We need the metal carrier for one hot-swap drive, 24,000 a year. Datum: middle of the bay, back of the plastic front bezel, underside of your part. Left and right are as seen from behind.

- The bay is 107.75 mm wide and 27.8 mm high, measured from what the tray rides on. The tray rides on ribs 30 mm either side of the middle, or on ledges reaching 7.5 mm in from the walls, and must find them blind. The ribs are 2 mm high and 4 mm wide, and their ends slope at 45 degrees.
- A stop on the left wall, 14 to 22 mm up, meets the tray 151.5 mm back.
- A 3.5-inch drive (101.6 x 147 x 26.1) ends 151 mm back, its middle 1.8 mm left, with 6-32 side holes 28.5 and 130.1 mm from that end, 6.35 mm above its base. A 2.5-inch drive must reach the same plug. This stands on a circuit board 155.5 mm back, from 0.5 to 44.5 mm left and 1.8 to 6.8 mm up, and comes forward to 145.8 mm back.
- Bezel screws: 48.4 mm left and 44.8 mm right, 5.05 and 22.05 mm up. A 0.2 mm steel shield lies between the bezel and your part.
- A light pipe 3 mm thick runs along the right side, 19 to 25 mm up, on three pegs 1.7 mm thick, 7, 72 and 136 mm back and 21.9 mm up, which are staked from inside the tray.

The plug takes 40 N.

A folded channel holds the drive by its standard side holes and needs little width. I use 0.8 mm galvanised steel from a progressive die. Inside it is 102.0 mm wide, 0.2 mm clear of the drive each side. The two bends at the floor have an inside radius of 0.2 mm, no more than that gap, so a square-edged drive lies flat. A radius of 0.8 mm, like the runner's, would hold it 0.27 mm off the floor, and its threads as far above the screw holes.

The left wall runs 0.3 mm from the bay's wall and guides the tray, and its end meets the stop. The right wall's top edge turns outwards into a runner, 0.4 mm from the bay's wall, which guides that side and shelters the light pipe below it.

To enter blind, the floor's nose has two ramps that rise 1.5 mm over 2.6 mm and lift it onto the ledges. Only the right one meets a rib: the plug leaves no room for a ramp over the left rib, whose own sloped end lifts the floor's plain edge. A third on the left wall finds the bay's mouth, and the runner's tip is tapered.

Screws and pegs are countersunk because the 0.3 mm gap at the left wall and the 0.2 mm beside the drive have no room for heads. Four more holes in the floor, on 61.72 x 76.6 mm, place a 2.5-inch drive at the same plug. Two front tabs take the four bezel screws, and four slots open the floor to air.

The model, in CadQuery:

```python
"""Tray pan."""

import cadquery as cq


def about(middle, length):
    return middle - length / 2, middle + length / 2


CLEAR = 3.3
DEPTH = 642
FRONT = DEPTH / 2
TRAY_Y = FRONT - 20
BACKPLANE_Y = 145.5
DRIVE_W = 101.6
PAN_T, PAN_L, TRAY_H, DRIVE_X, DRIVE_END = 0.8, 151.5, 27.1, -1.8, -151
PAN_W, MID = DRIVE_W + 0.4 + 2 * PAN_T, TRAY_H / 2
PAN_X = about(DRIVE_X, PAN_W)
FLOOR_R = 0.2  # inside the floor's bends; no more than the gap beside the drive, which then lies flat
DRIVE_SCREWS = [(DRIVE_END + 28.5 + y, PAN_T + 6.35) for y in (0, 101.6)]  # y, z on either wall
NOSE, RUNNER, RUNNER_NOSE = (2.6, 1.5), (53.5, 26.4), (8, 1.4)  # ramps, long and high; edge and top of the right runner, and its taper
SAS_X = DRIVE_X - 20.68
SMALL_DRIVE = (61.72, 76.6)  # SFF-8201 holes
DRIVE_SINK, SMALL_DRIVE_SINK = (5.2, 4.1), (4.4, CLEAR)
SHIELD_T = 0.2
BOSSES = (93.2, 17)
PIPE_Z = (20.1, 23.7)
PEG_Y = (-7, -72, -136)
PEG_SINK = (2.8, 1.8)
PIPE_END = BACKPLANE_Y - TRAY_Y + 2


def across(axis, span):
    """The workplane square to an axis, from which an extrusion fills the span: (y, z) across x, (x, z) across y, (x, y) across z."""
    plane, origin = {
        "x": ("YZ", (span[0], 0, 0)),
        "y": ("XZ", (0, span[1], 0)),
        "z": ("XY", (0, 0, span[0])),
    }[axis]
    return cq.Workplane(plane, origin=origin)


def prism(axis, span, outline):
    return across(axis, span).polyline(outline).close().extrude(span[1] - span[0])


def folded(axis, span, middle, t, r):
    """A bent strip of sheet, from the middle line of its section."""
    line = [cq.Vector(*p) for p in middle]
    lefts = [cq.Vector(a.y - b.y, b.x - a.x).normalized() for a, b in zip(line, line[1:])]
    pairs = list(zip(lefts[:1] + lefts, lefts + lefts[-1:]))
    left, right = (
        [(p + (a + b) * (s * t / 2 / (1 + a.dot(b)))).toTuple() for p, (a, b) in zip(line, pairs)]
        for s in (1, -1)
    )
    section = cq.Sketch().polygon([*right, *reversed(left), right[0]])
    for i, (a, b) in list(enumerate(pairs))[1:-1]:
        radii = (r, r + t) if a.cross(b).z > 0 else (r + t, r)
        for corner, radius in zip((left[i], right[i]), radii):
            section = section.vertices(cq.selectors.NearestToPointSelector(corner)).fillet(radius).reset()
    return across(axis, span).placeSketch(section).extrude(span[1] - span[0])


def countersinks(body, plane, origin, points, sink, d, t):
    """Countersunk holes; the plane faces the heads."""
    return (
        body.copyWorkplane(cq.Workplane(plane, origin=origin))
        .pushPoints(points)
        .cskHole(d, sink, 90, t + 0.1)
    )


left, right, front, t = PAN_X[0] + PAN_T / 2, PAN_X[1] - PAN_T / 2, -SHIELD_T - PAN_T / 2, PAN_T
(run, rise), knee, tip = NOSE, -PAN_L - 0.4, PIPE_END - 0.5
runner = [(right, RUNNER[1] - t / 2), (RUNNER[0], RUNNER[1] - t / 2)]  # it guides the tray and shelters the light pipe

pan = folded("y", (-PAN_L, -3), [(left, TRAY_H), (left, t / 2), (right, t / 2), (right, MID)], t, FLOOR_R)
pan = pan.union(folded("y", (tip, -3), [(right, MID), *runner], t, t))
pan = pan.cut(
    prism(
        "z",
        (RUNNER[1] - t, RUNNER[1]),
        [(RUNNER[0], tip + RUNNER_NOSE[0]), (RUNNER[0], tip), (RUNNER[0] - RUNNER_NOSE[1], tip)],
    )
)
for span in ((left + 1.8, left + 7.7), (24, right - 1.8)):  # ramps that lift the nose onto ledges, the right one onto a rib too
    pan = pan.union(folded("x", span, [(knee + 5, t / 2), (knee, t / 2), (knee - run, t / 2 + rise)], t, t))
# and one that finds the bay's mouth
pan = pan.union(folded("z", (3.5, 12.5), [(left, knee + 5), (left, knee), (left + rise, knee - run)], t, t))
pan = pan.cut(prism("x", about(left, t), [(-PAN_L, TRAY_H - 2), (-PAN_L, TRAY_H), (4 - PAN_L, TRAY_H)]))
for x, tab in ((left, 8), (right, -8)):
    pan = pan.union(folded("z", about(MID, 22.4), [(x, -10), (x, front), (x + tab, front)], t, t))
pan = pan.cut(
    cq.Workplane("XY")
    .pushPoints([(x, y) for x in (-17, -1) for y in (-42, -108)])
    .rect(10, 52)
    .extrude(t)
    .edges("|Z")
    .fillet(4)
)

# bezel screws
pan = (
    pan.copyWorkplane(cq.Workplane("XZ", origin=(DRIVE_X, -SHIELD_T - PAN_T, MID)))
    .rarray(*BOSSES, 2, 2)
    .hole(2.4, 3)
)
# light pipe pegs, sunk from inside
pan = countersinks(pan, "ZY", (PAN_X[1] - PAN_T, 0, 0), [(sum(PIPE_Z) / 2, y) for y in PEG_Y], *PEG_SINK, t)
# drive screws, through both walls
pan = countersinks(pan, "YZ", (PAN_X[1], 0, 0), DRIVE_SCREWS, *DRIVE_SINK, t)
pan = countersinks(pan, "ZY", (PAN_X[0], 0, 0), [(z, y) for y, z in DRIVE_SCREWS], *DRIVE_SINK, t)
# small drive screws, from below
pan = (
    pan.copyWorkplane(cq.Workplane("YX", origin=(SAS_X + 4.8, DRIVE_END + 52.3, 0)))
    .rarray(SMALL_DRIVE[1], SMALL_DRIVE[0], 2, 2)
    .cskHole(SMALL_DRIVE_SINK[1], SMALL_DRIVE_SINK[0], 90, t + 0.1)
)

result = pan
```
